- Upper half of the slide that carries an engraver's milling spindle. With a second pair of bushes it keeps the slide from tilting.
- Needed: 2,000 a year.
- Datum: lead screw axis, y toward the rear.
- Guide rods at x = ±16.5 mm. Each runs in a flanged bronze bush, 10.03 mm outside, to be pressed in from above; flange 12 mm.
- The slide's lower plate stands 18 mm below on four M3 standoffs, at (±19, 12.5) and (±19, -17.5).
- Near the top of the stroke a turning coupler, 14 mm in diameter, comes down through this part.
- Room: 30 mm ahead of the axis and 35 mm behind.
- Load: 40 N fore and aft, shared by the two bushes, from a 10 N push on the cutter and the spindle's weight.

The coupler decides the middle: a 16 mm hole lets it through with 1 mm all round, so the slide can rise past its lower end and no stroke is lost.

The load lies in the plane of the sheet, 20 N for each bush, so 2 mm of stainless 304 is ample. It is cut flat by laser, with no bends. The two bush seats are then reamed to 10 mm, as the press fit is only 0.03 mm and their spacing keeps the slide from binding.

The four standoff holes are 3.4 mm, like those in the lower plate, whose play lets the deck settle on the rods before the screws from below are tightened, so the rods line up the bushes.

At 48 x 43 mm, with 2 mm corners, the outline leaves 2.5 mm outside each bush seat. 3.5 mm remains between seat and coupler hole.

CAD program (CadQuery, mm):

```python
"""Slider deck."""

import cadquery as cq

M3_HOLE = 3.4
SHEET_T = 2
SHEET_CORNER = 2
KIT_W = 48
ROD_X = 16.5
COUPLER_WAY = 16
BUSH_D = 10
SLIDER_BACK = 20
DECK_FRONT = 23
STANDOFFS = [(x, y) for x in (-19, 19) for y in (12.5, -17.5)]

deck = (
    cq.Workplane("XY")
    .center(0, (SLIDER_BACK - DECK_FRONT) / 2)
    .rect(KIT_W, SLIDER_BACK + DECK_FRONT)
    .extrude(SHEET_T)
    .edges("|Z")
    .fillet(SHEET_CORNER)
)
holes = (
    cq.Workplane("XY")
    .circle(COUPLER_WAY / 2)
    .pushPoints([(-ROD_X, 0), (ROD_X, 0)])
    .circle(BUSH_D / 2)
    .pushPoints(STANDOFFS)
    .circle(M3_HOLE / 2)
    .extrude(SHEET_T)
)

result = deck.cut(holes)
```
